Behind each UV-C lamp in a robot's mast, a reflector lines the trough and throws the light into the room.

- The trough is aluminium: 34 mm wide at its back, 72 mm at its mouth, 36 mm deep. Its corners are rounded, to 2 mm at the back and 4 mm at the mouth. Datum: the middle of its back, at the lamp's mid-length. It is open for 240 mm downward and 230 mm upward.
- The lamp is 26 mm across, with its axis about 22.5 mm from the back. Its two holders stand on the back and reach 229 mm from the middle. Their M3 screws are on the centre line, at ±211 mm.
- M3 threads for the reflector are in both flanks, 24 mm up the slope, at ±115 mm.
- Lamp leads come through 6 mm holes in one flank, 18 mm up the slope, at ±224 mm.
- Light of 254 nm; wiped by hand; peroxide mist.
- Yearly need: 600.

Aluminium reflects 254 nm well, where stainless steel would absorb most of it. I cut the part from polished aluminium sheet and bend it twice, with the protective film left on.

The trough backs nearly all of the sheet, so 0.5 mm is enough. The back is 34 mm wide and the flanks follow the trough's slope, ending 2.5 mm short of its mouth. The mouth's rounding begins 2.1 mm down: if the flanks ended only 1 mm short, the last 1.3 mm of each would have nothing behind it and its edge would stand up to 0.2 mm off the trough, where it could catch a cloth or a finger. At 459 mm the length covers both holders and leaves 0.5 mm at the upper end.

Four 3.4 mm holes in the flanks hold the sheet, and two on the centre line pass the holders' screws, which clamp it as well. Two 6 mm holes in one flank let the lamp leads through. Hands wipe along the edges, so they are brushed to a radius of 0.2 mm, which is as much as sheet this thin can take and still keep a flat between. The two lead holes are brushed to 0.2 mm on both faces too, before a lead goes through: sharp edges can wear through its insulation as the robot shakes.

The model, in CadQuery:

```python
"""Neck reflector. The origin lies 30 mm behind the middle of the trough's back; the trough opens toward -Y, and the lamp runs along Z."""

import math
import cadquery as cq

SEAM = 0.5
FINE_BREAK = 0.2
NECK_FLAT = 66
TROUGH_R, TROUGH_BACK, WINDOW_W = 30, 34, 72
HOLDER_SPAN = 438  # the longest tube of IEC 60081 is 437.4
HOLDER_T = 10
HOLDER_SCREW = 8
LINING_T = 0.5
LINING_PITCH = 230
LINING_SHORT = 2.5  # the flanks end this far short of the mouth, whose rounding begins 2.1 down
LINING_BEND_R = 2.5
LAMP_LEAD_D = 6
CLEAR = {3: 3.4, 4: 4.5, 5: 5.5, 6: 6.6, 8: 9}  # ISO 273 medium

FLANK = math.atan2(WINDOW_W - TROUGH_BACK, 2 * (NECK_FLAT - TROUGH_R))
SIN, COS = math.sin(FLANK), math.cos(FLANK)


def flank_plane(side):
    """The outer face of a flank: x runs from the bend toward the mouth, and the normal points outward."""
    return cq.Workplane(
        cq.Plane(
            origin=(side * TROUGH_BACK / 2, -TROUGH_R, 0),
            xDir=(side * SIN, -COS, 0),
            normal=(side * COS, SIN, 0),
        )
    )


length = HOLDER_SPAN + 2 * (HOLDER_T + SEAM)

# the outer face's corners, and where its bends begin and end
wing_y = LINING_SHORT - NECK_FLAT
wing_x = TROUGH_BACK / 2 - (TROUGH_R + wing_y) * math.tan(FLANK)
reach = LINING_BEND_R * math.tan((math.pi / 2 - FLANK) / 2)
flank_x, flank_y = TROUGH_BACK / 2 + reach * SIN, -TROUGH_R - reach * COS
back_x, back_y = TROUGH_BACK / 2 - reach, -TROUGH_R

# the same points on the inner face
dx, dy = LINING_T * COS, LINING_T * SIN
inner_wing_x, inner_wing_y = wing_x - dx, wing_y - dy
inner_flank_x, inner_flank_y = flank_x - dx, flank_y - dy
inner_back_y = back_y - LINING_T

# bent sheet
lining = (
    cq.Workplane("XY", origin=(0, 0, -length / 2))
    .moveTo(wing_x, wing_y)
    .lineTo(flank_x, flank_y)
    .tangentArcPoint((back_x, back_y), relative=False)
    .lineTo(-back_x, back_y)
    .tangentArcPoint((-flank_x, flank_y), relative=False)
    .lineTo(-wing_x, wing_y)
    .lineTo(-inner_wing_x, inner_wing_y)
    .lineTo(-inner_flank_x, inner_flank_y)
    .tangentArcPoint((-back_x, inner_back_y), relative=False)
    .lineTo(back_x, inner_back_y)
    .tangentArcPoint((inner_flank_x, inner_flank_y), relative=False)
    .lineTo(inner_wing_x, inner_wing_y)
    .close()
    .extrude(length)
)

# the edges of its two ends, and of its two outermost sides
lining = lining.faces("<Z or >Z or <X or >X").edges().fillet(FINE_BREAK)

# screws through the back, into the holders
screw_z = HOLDER_SPAN / 2 - HOLDER_SCREW
lining = (
    lining.copyWorkplane(cq.Workplane("XZ", origin=(0, -TROUGH_R - LINING_T, 0)))
    .pushPoints([(0, -screw_z), (0, screw_z)])
    .hole(CLEAR[3], LINING_T)
)

# screws through the flanks
for side in (1, -1):
    lining = (
        lining.copyWorkplane(flank_plane(side))
        .pushPoints([(24, -LINING_PITCH / 2), (24, LINING_PITCH / 2)])
        .hole(CLEAR[3], LINING_T)
    )

# lamp leads
lead_z = (HOLDER_SPAN + HOLDER_T) / 2
lining = (
    lining.copyWorkplane(flank_plane(1))
    .pushPoints([(18, -lead_z), (18, lead_z)])
    .hole(LAMP_LEAD_D, LINING_T)
)
lining = (
    lining.edges("%CIRCLE")
    .filter(lambda edge: abs(edge.radius() - LAMP_LEAD_D / 2) < 0.01)
    .fillet(FINE_BREAK)  # on both faces, to spare the leads' insulation
)

result = lining
```
